300,000 times a year we need the piece that closes a small magnet at its rear. It leads the flux from the yoke's two legs to a bush around the plunger.

Positions are from the plunger's axis. The bush has a knurled seat, 12.06 mm across. The yoke's legs, each 16 × 3 mm, stand on the front face, centred 18 mm up and down. Each ends in a tenon 6 mm wide and 3 mm thick. Plastic pegs of 2.85 mm enter 11 mm up and down, 1.1 mm deep, from the coil former in front and from the deck behind.

The plunger has a section of 76 mm², and this piece should not be the narrower path. The legs press it back with 40 N in all, and the deck supports it at the pegs. There is room for 21 mm of width and 44 mm of height.

Flux leaves the bush toward both legs, so two sections share it. The plate is 18 mm wide, 39 mm high and 3 mm thick. Even at the peg holes it offers 2 × (18 - 3) × 3 = 90 mm², more than the plunger's 76 mm².

Each leg pushes with 20 N, 7 mm outside the deck's support. Beside the centre hole that gives 20 × 7 / (6 × 3² / 6) = 16 MPa.

The outline is flat, so the plate is pierced and blanked from low-carbon steel strip, which carries flux well, and then zinc plated. The narrowest web, beside the centre hole, is 3 mm, one thickness, so the punches don't tear it.

The centre hole is 12 mm, for a press fit on the bush's 12.06 mm seat. Two 3 mm holes take pegs from both sides. Notches of 6 × 3 mm take the tenons, which are staked behind.

CAD program (FreeCAD, mm):

```python
"""Pole plate."""

import FreeCAD as App
import Part
from FreeCAD import Vector

IRON = 3
YOKE_GAP = 33
TENON_W = 6
PLATE_W = 18
PEG_Y = 11
PEG_D = 3
CORE_D = 12


def pair(x, y):
    return [(x, y), (-x, -y)]


length = YOKE_GAP + 2 * IRON
plate = Part.makeBox(PLATE_W, length, IRON, Vector(-PLATE_W / 2, -length / 2, 0))
corners = [e for e in plate.Edges if e.BoundBox.ZLength > IRON / 2]
plate = plate.makeFillet(1, corners)

cuts = [Part.makeCylinder(CORE_D / 2, IRON)]
for x, y in pair(0, PEG_Y):
    cuts.append(Part.makeCylinder(PEG_D / 2, IRON, Vector(x, y, 0)))
for x, y in pair(0, YOKE_GAP / 2 + IRON):
    corner = Vector(x - TENON_W / 2, y - IRON, 0)
    cuts.append(Part.makeBox(TENON_W, 2 * IRON, IRON, corner))

result = plate.cut(cuts).removeSplitter()
Part.show(result)
```
